- Closes a servo motor's rear and carries bearing, brake, resolver and plugs; 6,000 a year.
- Datum: joint face z = 0 on the shaft axis, z rearward, y up.
- Housing: 120 mm bore; M6 at (-37, 59), dowel 4 mm at (-57.5, 33).
- Brake: 102 mm across, face z = 5; three M5 from behind, 90 mm circle from 30°.
- Bearing: 47 x 14 mm from z = 5.5, floating on a 2.2 mm spring; 0.8 kN.
- O-rings: 116 x 2 mm on the spigot, 47 x 1.5 mm round the bearing.
- Resolver: 37 mm body, 43 mm flange seated at z = 38; M3 at radius 26, 30° + 120° steps; cap screws at 210°, 330°.
- Bracket: M4 at (±33.5, 37), z = 31. Earth: M4 at (40, -24), z = 22.
- Plugs pass: 21 x 12.5 mm at radius 48, 75°; 12.8 mm across corners at radius 38, 120°.
- Cover: z = 50, M4 at (-57.5, 33).
- Gland cover: face x = 63.3, centre z = 31, M4 at y = ±22.
- M6 and cover screws repeat every quarter turn. IP65.

So many seats at different depths call for a casting: A356 in a gravity die, turned from both sides and milled. A 4 mm wall crosses the part between z = 7 and 11. A 56 mm boss carries the bearing through it, and posts and lugs rise from it to the resolver, bracket and earth faces. Inner walls lean at least 1.5° and the outside 0.7°, so the dies part.

The brake is centred by its rim in a 102.1 mm seat and rests on three pads and the bearing boss's front, so only small faces need turning. Two windows in the wall let the plugs through with their leads attached.

The warm aluminium seat grows away from the bearing, about 0.02 mm in 50 K. A groove at z = 12.5 takes an O-ring that centres the outer ring and stops it creeping.

The M6 screws clamp 9 mm lugs. Behind each, a channel lets the driver in and leaves about 3.5 mm of skirt at its thinnest. Beads inside the skirt give the gland cover's M4 threads their depth.

The model, in CadQuery:

```python
"""Rear shield. The solid's z = 0 is the joint face, but names that end in _Z count from the motor's front mounting face, 197 mm ahead of it."""

import math
import cadquery as cq

FRAME = 130
TIE = (-37, 59)  # a tie screw, in the lobe beside each corner
TIE_HOLE = 6.6
LOBE_R, CHANNEL_EDGE_R = 6, 2.6
FLUTE_FOOT, LEDGE_IN, LEDGE_OUT = 47.8, (-50.5, 40.3), 38  # the flute clears the washers, ISO 7089, of the M8 screws that hold the motor by its front flange
FLUTE_R, LEDGE_R, EDGE_R = 6, 10, 4
COVER_SCREW = (-57.5, 33)  # in the ledge; the dowels stand in line with one of them
DOWEL_HOLE = 4.1
DOWEL_DEPTH = 5.5
LEAD_IN = 0.5
SCREW_HOLE, PITCH = {3: 3.4, 4: 4.5, 5: 5.5}, {3: 0.5, 4: 0.7, 5: 0.8, 6: 1, 10: 1.5}
DRILL_POINT = 90 - 118 / 2
FLANGE_T = 16
SPIGOT_D, SPIGOT_BORE, SPIGOT_L, SPIGOT_PLAY = 120, 112, 6.5, 0.06
SPIGOT_GROOVE_D = 116.9
SPIGOT_GROOVE_W = 2.65
SPIGOT_RING = 3
HOUSING_L = 181
SHIELD_Z = FLANGE_T + HOUSING_L
LEAD_ANGLE = 75
LEAD_WAY_IN = 41
LEAD_WAY_OUT = 55.6
LEAD_WAY_W = 30
LEAD_WAY_R = 2
SLIP = 0.02
REAR_BEARING, REAR_BEARING_Z = (20, 47, 14), 202.5  # 6204
BRAKE_Z = 202  # its mounting face
BRAKE_D = 102
BRAKE_PCD = 90
BRAKE_ANGLE = 30
BRAKE_SCREW = (5, 16)
BRAKE_LEAD_ANGLE = 120
SHIELD_L, LUG_T, SHIELD_DRAFT, INNER_DRAFT = 50, 9, 0.7, 1.5
WALL_FRONT, WALL_BACK, ROOM_D, CAST_R = 7, 11, 119, 1.5  # the bearing wall, from the joint
BEARING_BOSS_D, RESOLVER_BOSS_D, BOSS_STEP_Z, PAD_W, SHIELD_RIB_T, BRAKE_PLAY = 56, 47, 222.5, 11, 3, 0.1
WAVE = (39.2, 46.6, 0.6, 2.2)  # bore, outside, sheet, working height (3.9 free, 90 N)
CREEP_GROOVE_D = 49.4
CREEP_GROOVE_W = 2
BRAKE_WINDOW_R, BRAKE_WINDOW_D = 38, 13  # the brake's plug passes through it
RESOLVER_D = 37
RESOLVER_FLANGE = (43, 2)
RESOLVER_Z = 235
RESOLVER_RECESS_D = 43.4
CLAMP_R = 26
CLAMP_LUG_D = 8
CLAMP_SCREW = (3, 8)
CLAMP_TAPPED = 7.5
CLAMP_Z, CLAMP_BITE = RESOLVER_Z + RESOLVER_FLANGE[1], 0.15  # the resolver's flange stands proud of the lugs by the bite
CAP_ANGLES = (210, 330)
POST_D, POST_TAPPED = 9, 8.5
EARTH = (40, -24)
EARTH_Z = 219
BRACKET_POST = (33.5, 37)
BRACKET_Z = 228
BRACKET_SCREW = (4, 8)
COVER_SCREW_SIZE = (4, 16)
COVER_TAPPED = 11
PORT_X, PORT_Z, PORT_W, PORT_H, PORT_R, PORT_DEPTH = 63.3, 228, 28, 25, 6, 8  # the harness's window in the far side
PORT_SCREW_Y, PORT_SCREW, PORT_TAPPED, PORT_FLAT_Z, BEAD_X = 22, (4, 12), 7.5, 209, 56


def turn(point, degrees):
    """The point turned about the shaft; a third value, a corner's radius, stays."""
    c, s = math.cos(math.radians(degrees)), math.sin(math.radians(degrees))
    return (point[0] * c - point[1] * s, point[0] * s + point[1] * c, *point[2:])


def polar(radius, degrees):
    return turn((radius, 0), degrees)


def around(point, count, start=0):
    return [turn(point, start + 360 * k / count) for k in range(count)]


def lean(depth, degrees):
    return depth * math.tan(math.radians(degrees))


def headings(corners):
    """Each corner with the unit vectors of the sides that lead to it and away from it."""
    sides = [cq.Vector(b[0] - a[0], b[1] - a[1]).normalized() for a, b in zip(corners, corners[1:] + corners[:1])]
    return zip(corners, sides[-1:] + sides[:-1], sides)


def rounded(corners, plane="XY", z=0):
    """A closed outline through corners (x, y) or (x, y, radius)."""
    pieces = []
    for (x, y, *radius), u, v in headings(corners):
        if radius:
            half = u.getAngle(v) / 2
            reach = radius[0] * math.tan(half)
            sag = radius[0] / math.cos(half) - radius[0]
            inward = (v - u).normalized()
            pieces.append([
                (x - u.x * reach, y - u.y * reach),
                (x + inward.x * sag, y + inward.y * sag),
                (x + v.x * reach, y + v.y * reach),
            ])
        else:
            pieces.append([(x, y)])
    outline = cq.Workplane(plane).workplane(offset=z).moveTo(*pieces[-1][-1])
    for start, *arc in pieces:
        outline = outline.lineTo(*start)
        if arc:
            outline = outline.threePointArc(*arc)
    return outline.close()


def inset(corners, distance):
    """The corners of an anticlockwise outline that is moved inward by the distance."""
    moved = []
    for (x, y, *radius), u, v in headings(corners):
        k = distance / (1 + u.dot(v))
        change = math.copysign(1, u.x * v.y - u.y * v.x) * distance
        moved.append((x - k * (u.y + v.y), y + k * (u.x + v.x), *(r - change for r in radius)))
    return moved


def turned(corners):
    """A solid revolved about z, through corners (diameter, z) or (diameter, z, radius)."""
    return rounded([(c[0] / 2, *c[1:]) for c in corners], "XZ").revolve(360, (0, 0), (0, 1))


def between(first, second):
    """A solid with straight flanks between two outlines."""
    return cq.Workplane(obj=cq.Solid.makeLoft([first.val(), second.val()], True))


def drafted(corners, z, height, degrees):
    """An outline raised from z by height (sunk if negative). It narrows on its way by the draft, or widens if that is negative."""
    return between(rounded(corners, z=z), rounded(inset(corners, lean(abs(height), degrees)), z=z + height))


def pilot_hole(d, depth, kind):
    """The drill's diameter and full depth for a blind hole that is "drilled" or "tapped"."""
    return (d - PITCH[d], depth + 3 * PITCH[d]) if kind == "tapped" else (d, depth)


def blind_hole(d, depth, kind="drilled"):
    """A hole down from z = 0 that ends in the drill's point."""
    core, floor = pilot_hole(d, depth, kind)
    step = [(d, -depth), (core, -depth)] if core < d else []
    return turned([(0, 0), (d, 0), *step, (core, -floor), (0, -floor - lean(core / 2, DRILL_POINT))])


def tapped_holes(d, depth, points, origin, plane="XY"):
    hole = blind_hole(d, depth, "tapped").val()
    return cq.Workplane(plane, origin=origin).pushPoints(points).eachpoint(lambda loc: hole.moved(loc), True)


TIES = around(TIE, 4)
COVER_SCREWS = around(COVER_SCREW, 4)
BRAKE_SCREWS = around((BRAKE_PCD / 2, 0), 3, BRAKE_ANGLE)
CLAMP_SCREWS = around((CLAMP_R, 0), 3, BRAKE_ANGLE)
CAP_FEET = [polar(CLAMP_R, angle) for angle in CAP_ANGLES]
BRACKET_POSTS = [(side * BRACKET_POST[0], BRACKET_POST[1]) for side in (-1, 1)]
PORT_SCREWS = [(side * PORT_SCREW_Y, 0) for side in (-1, 1)]
DOWEL = COVER_SCREW


def frame_corners():
    """The frame's outline: in each quarter a lobe round the tie screw, the flute and a ledge."""
    side = TIE[0] - LOBE_R
    quarter = [(side, FRAME / 2, LOBE_R), (side, FLUTE_FOOT, FLUTE_R), (*LEDGE_IN, LEDGE_R), (-FRAME / 2, LEDGE_OUT, EDGE_R)]
    return [turn(c, 90 * k) for k in range(4) for c in quarter]


def channelled_corners():
    """The outline behind the tie screws' heads, where a channel with blended edges takes each lobe's place."""
    (x, y), r = TIE, LOBE_R
    quarter = [(x + r, FRAME / 2, CHANNEL_EDGE_R), (x + r, y - r, r), (x - r, y - r, CHANNEL_EDGE_R), *frame_corners()[1:4]]
    return [turn(c, 90 * k) for k in range(4) for c in quarter]


def spigot(face, way):
    """Corners of a spigot with its O-ring groove, from its root on a face to its tip; way is 1 toward the rear."""
    d, low, high = SPIGOT_D - SPIGOT_PLAY, SPIGOT_RING - SPIGOT_GROOVE_W / 2, SPIGOT_RING + SPIGOT_GROOVE_W / 2
    steps = [(d, 0), (d, low), (SPIGOT_GROOVE_D, low), (SPIGOT_GROOVE_D, high), (d, high), (d, SPIGOT_L - LEAD_IN), (d - 2 * LEAD_IN, SPIGOT_L)]
    return [(diameter, face + way * z) for diameter, z in steps]


def in_shield(z):
    return z - SHIELD_Z


def shield_bore():
    """Corners of the shield's bore from the front: the floating bearing with its wave spring, then the resolver."""
    nose, seat, floor = in_shield(BRAKE_Z), REAR_BEARING[1] + SLIP, in_shield(REAR_BEARING_Z + REAR_BEARING[2] + WAVE[3])
    return [(seat + 2 * LEAD_IN, nose), (seat, nose + LEAD_IN), (seat, floor), (RESOLVER_D + SLIP, floor), (RESOLVER_D + SLIP, in_shield(RESOLVER_Z))]


def brake_seat():
    """Corners of the turned seat that centres the brake by its rim, from the joint inward."""
    d = BRAKE_D + BRAKE_PLAY
    return [(d + 2 * LEAD_IN, 0), (d, LEAD_IN), (d, in_shield(BRAKE_Z))]


def lead_notch(r, z):
    """The way of the stator's plug and leads past the brake, as an outline on the x axis. It grows with its corners' radius r."""
    near, half, far = LEAD_WAY_IN + LEAD_WAY_R, LEAD_WAY_W / 2 - LEAD_WAY_R, LEAD_WAY_OUT - LEAD_WAY_R
    x, out = math.sqrt(far**2 - half**2), 1 + r / far
    return (
        cq.Workplane("XY", origin=(0, 0, z))
        .moveTo(near - r, half)
        .lineTo(near - r, -half)
        .tangentArcPoint((near, -half - r), relative=False)
        .lineTo(x, -half - r)
        .tangentArcPoint((x * out, -half * out), relative=False)
        .threePointArc((far + r, 0), (x * out, half * out))
        .tangentArcPoint((x, half + r), relative=False)
        .lineTo(near, half + r)
        .tangentArcPoint((near - r, half), relative=False)
        .close()
    )


def wall_windows():
    """Their way through the shield's wall, and that of the brake's plug."""
    z, height = WALL_FRONT - 1, WALL_BACK + CAST_R - WALL_FRONT + 1
    growth = lean(height, 2 * INNER_DRAFT)
    leads = between(lead_notch(LEAD_WAY_R, z), lead_notch(LEAD_WAY_R + growth, z + height)).rotate((0, 0, 0), (0, 0, 1), LEAD_ANGLE)
    r = BRAKE_WINDOW_D / 2
    plug = cq.Solid.makeCone(r, r + growth, height, cq.Vector(*polar(BRAKE_WINDOW_R, BRAKE_LEAD_ANGLE), z))
    return leads.add(plug)


def lug(angle, top):
    """A lug for one of the resolver's clamps or a foot of its cap."""
    d = CLAMP_LUG_D
    foot = d + 2 * lean(top - WALL_FRONT, INNER_DRAFT)
    low = cq.Workplane("XY", origin=(0, 0, WALL_FRONT)).slot2D(d + foot, foot)
    high = cq.Workplane("XY", origin=(0, 0, top)).slot2D(2 * d, d)
    return between(low, high).translate((CLAMP_R - d / 2, 0, 0)).rotate((0, 0, 0), (0, 0, 1), angle)


def post(point, top, degrees=INNER_DRAFT):
    height = top - WALL_FRONT
    cone = cq.Solid.makeCone(POST_D / 2 + lean(height, degrees), POST_D / 2, height, cq.Vector(*point, WALL_FRONT))
    return cq.Workplane(obj=cone)


def shield_casting():
    """The shield's cast walls, bosses, posts and ribs, without spigot, bores and holes. z = 0 is the joint with the housing."""
    step, top, bracket = in_shield(BOSS_STEP_Z), in_shield(CLAMP_Z - CLAMP_BITE), in_shield(BRACKET_Z)
    floor_d = ROOM_D - 2 * lean(SHIELD_L - WALL_BACK, INNER_DRAFT)
    behind = [(0, SHIELD_L), (ROOM_D, SHIELD_L), (floor_d, WALL_BACK), (BEARING_BOSS_D + 1, WALL_BACK), (BEARING_BOSS_D, step, CAST_R),
              (RESOLVER_BOSS_D + 1, step, CAST_R), (RESOLVER_BOSS_D, top), (0, top)]
    before = [(0, 0), (SPIGOT_BORE, 0), (SPIGOT_BORE - LEAD_IN, WALL_FRONT), (BEARING_BOSS_D + 1, WALL_FRONT), (BEARING_BOSS_D + LEAD_IN, in_shield(BRAKE_Z)), (0, in_shield(BRAKE_Z))]

    room = turned(behind)
    for angle in (*(BRAKE_ANGLE + 120 * k for k in range(3)), *CAP_ANGLES):  # for the resolver's clamps and its cap
        room = room.cut(lug(angle, top))
    for y, _ in PORT_SCREWS:  # behind the gland cover's screws
        room = room.cut(post((BEAD_X, y), SHIELD_L))
    for x, y in BRACKET_POSTS:  # for the plug bracket
        room = room.cut(post((x, y), bracket))
    for x, y in BRACKET_POSTS:  # ribs tie the bracket's posts to the side
        start, end, half = math.hypot(x, y), ROOM_D / 2 + 1, SHIELD_RIB_T / 2
        rib = [turn(c, math.degrees(math.atan2(y, x))) for c in ((start, -half), (end, -half), (end, half), (start, half))]
        room = room.cut(drafted(rib, bracket - 2, WALL_FRONT - bracket + 2, -INNER_DRAFT))
    room = room.cut(post(EARTH, in_shield(EARTH_Z), 2 * INNER_DRAFT))
    room = room.faces("<Z").edges().fillet(CAST_R)

    pocket = turned(before)
    middle, length, half = BRAKE_PCD / 2 + PAD_W / 2, PAD_W + 1, PAD_W / 2
    pad_corners = [(middle + i * length, j * half, 2 * CAST_R) for i, j in ((-1, -1), (1, -1), (1, 1), (-1, 1))]
    for k in range(3):  # the brake sits on three pads
        corners = [turn(c, BRAKE_ANGLE + 120 * k) for c in pad_corners]
        pocket = pocket.cut(drafted(corners, 0, WALL_BACK, -2 * INNER_DRAFT))
    pocket = pocket.faces(">Z").edges().fillet(1)

    casting = drafted(channelled_corners(), 0, SHIELD_L, SHIELD_DRAFT).union(drafted(frame_corners(), 0, LUG_T, SHIELD_DRAFT))
    casting = casting.cut(room).cut(pocket)
    for window in wall_windows().vals():
        casting = casting.cut(cq.Workplane(obj=window))
    return casting


SHIELD_SPIGOT_BORE = [(SPIGOT_BORE + 0.7, -SPIGOT_L), (SPIGOT_BORE, 0)]  # as cast
CREEP_Z = REAR_BEARING_Z + REAR_BEARING[2] / 2
PORT = (PORT_X, 0, in_shield(PORT_Z))

pad, seat = in_shield(BRAKE_Z), in_shield(RESOLVER_Z)
shield = shield_casting()
shield = shield.union(turned([*spigot(0, -1), *SHIELD_SPIGOT_BORE]))
shield = shield.cut(turned([(0, 0), *brake_seat(), *shield_bore(), (RESOLVER_RECESS_D, seat), (RESOLVER_RECESS_D, seat + 3), (0, seat + 3)]))
shield = shield.cut(cq.Workplane("XY", origin=(0, 0, in_shield(CREEP_Z) - CREEP_GROOVE_W / 2)).circle(CREEP_GROOVE_D / 2).extrude(CREEP_GROOVE_W))
shield = shield.cut(cq.Workplane("XY").pushPoints(TIES).circle(TIE_HOLE / 2).extrude(LUG_T))
shield = shield.cut(cq.Workplane("XY", origin=(0, 0, pad)).pushPoints(BRAKE_SCREWS).circle(SCREW_HOLE[BRAKE_SCREW[0]] / 2).extrude(WALL_BACK - pad))
shield = shield.cut(tapped_holes(COVER_SCREW_SIZE[0], COVER_TAPPED, COVER_SCREWS, (0, 0, SHIELD_L)))
shield = shield.cut(tapped_holes(BRACKET_SCREW[0], POST_TAPPED, BRACKET_POSTS, (0, 0, in_shield(BRACKET_Z))))
shield = shield.cut(tapped_holes(BRACKET_SCREW[0], POST_TAPPED, [EARTH], (0, 0, in_shield(EARTH_Z))))
shield = shield.cut(tapped_holes(CLAMP_SCREW[0], CLAMP_TAPPED, CLAMP_SCREWS + CAP_FEET, (0, 0, in_shield(CLAMP_Z - CLAMP_BITE))))
shield = shield.cut(blind_hole(DOWEL_HOLE, DOWEL_DEPTH).rotate((0, 0, 0), (1, 0, 0), 180).translate((*DOWEL, 0)))
# the gland cover's seat
shield = shield.cut(
    cq.Workplane("XY", origin=(PORT_X, 0, in_shield(PORT_FLAT_Z))).box(FRAME / 2 - PORT_X, FRAME, SHIELD_L, centered=(False, True, False))
)
shield = shield.cut(cq.Workplane("YZ", origin=PORT).rect(PORT_W, PORT_H).extrude(-PORT_DEPTH).edges("|X").fillet(PORT_R))
shield = shield.cut(tapped_holes(PORT_SCREW[0], PORT_TAPPED, PORT_SCREWS, PORT, "YZ"))

result = shield
```
